Please design the upright that guides a pallet truck's lifting frame along its chassis. Heights are from the floor with the frame lowered.

The frame holds the upright at two places: a 20 mm bore from 30 to 50, and a 25 mm bore from 340 to 360, where an M8 set screw presses from the side. It has to go in from above after the chassis is in place, and must not drop through.

The chassis slides on it with two PTFE-lined bushes, 25 mm bore and 30 long, centred at 168 and 325. They run 100 mm down the upright as the frame rises. The lower bush presses sideways with up to 3 kN. There is dust and no grease. Yearly need: 80, two for each truck.

Lined bushes without grease want a hard, smooth partner, so I start from hardened shaft steel, turn it to length and grind it. The surface is chromed.

The running part is 24.9 mm in diameter, 0.1 under the bushes' nominal bore, so that two columns can slide together without binding. The foot is turned down to 19.96 mm over 20 mm. Its shoulder rests on the lower support, which lets the column drop in from above and stop at the right height. The overall length is 330 mm, flush with the top of the upper support.

Bending is worst with the frame lowered: 3 kN × 128 × 182 / 310 mm = 225 N m. On this diameter that is about 150 MPa, modest for shaft steel. The ends have 0.5 mm chamfers to lead into the bores.

The part in CadQuery (millimetres):

```python
"""Column."""

import cadquery as cq

PLAY = 0.04  # of the foot in its bore, taken off the shaft
LEAD_IN = 0.5
STROKE = 100
COLUMN_D = 25
COLUMN_FOOT_D = 20
LUG_T = 20
GUIDE_Z = (153, 340)
GUIDE_PLAY = 0.1
LOWER_LUG_Z = GUIDE_Z[0] - STROKE - 3 - LUG_T  # underside of the lower support; with the frame fully raised, the lower bush stays 3 above its top

foot = (
    cq.Workplane("XY", origin=(0, 0, LOWER_LUG_Z))
    .circle((COLUMN_FOOT_D - PLAY) / 2)
    .extrude(LUG_T)
    .faces("<Z")
    .edges()
    .chamfer(LEAD_IN)
)

shaft = (
    cq.Workplane("XY", origin=(0, 0, LOWER_LUG_Z + LUG_T))
    .circle((COLUMN_D - GUIDE_PLAY) / 2)
    .extrude(GUIDE_Z[1] - LOWER_LUG_Z)
    .edges("%CIRCLE")
    .chamfer(LEAD_IN)
)

result = foot.union(shaft)
```
